- Gives a dust-tight electrical cabinet a flat sealing face round its open front.
- The cabinet is a welded box of 2 mm steel sheet, 515 × 408 mm outside; its centre is the datum.
- The lid's eight M6 screws sit at ±249 mm and 0 along, and ±191 mm and 0 up (none in the centre). Each goes into a press-in standoff with an 8.7 mm seat, which also sets how far the lid closes.
- A foam seal, squeezed from 6 to 4 mm, pushes back with about 2 kN in all.
- The longest thing to go in through the front is a 460 mm mounting rail.
- Posts stand 267 mm from the centre on one side and 272 mm on the other.
- Grain dust, no water jets. 300 a year.

The box's own edges are only 2 mm wide, and foam would slip off them. A flat ring welded across the front gives it a land 26 mm wide with no joints at the corners, which is where built-up rims leak.

One laser cut from 2 mm S235 makes it, 524 × 408 mm outside. At the box's ends it stands 4.5 mm proud, a ledge for the weld, and still clears the posts. The opening is 472 × 356 mm, so the 460 mm rail passes.

The screws lie on the ring's middle line. Each 8.7 mm hole leaves over 8 mm of steel on both sides, so the foam can close round the standoff. Each standoff holds about 250 N of the seal's push. The ring can be thin, because the standoffs stop the lid before the foam is crushed.

The part in CadQuery (millimetres):

```python
"""Cabinet frame. Gives the gasket a flat face all round; the lid is screwed down on eight standoffs, which set the squeeze."""

import cadquery as cq

SKIN = 2
POST_Z0 = 292
CABINET_TOP = 700
CABINET_FACE, CABINET_RIM, LID_STOP_D = (524, CABINET_TOP - POST_Z0), 26, 8.7
CABINET_SCREWS = [(i * (CABINET_FACE[0] - CABINET_RIM) / 2, j * (CABINET_FACE[1] - CABINET_RIM) / 2) for i in (-1, 0, 1) for j in (-1, 0, 1) if i or j]

hole = LID_STOP_D
thickness = SKIN

opening = (
    cq.Workplane("XY")
    .rect(*[size - 2 * CABINET_RIM for size in CABINET_FACE])
    .extrude(thickness)
    .edges("|Z")
    .fillet(4)
)

rim = (
    cq.Workplane("XY")
    .rect(*CABINET_FACE)
    .extrude(thickness)
    .edges("|Z")
    .fillet(4)
    .cut(opening)
)

screw_holes = cq.Workplane("XY").pushPoints(CABINET_SCREWS).circle(hole / 2).extrude(thickness)

result = rim.cut(screw_holes)
```
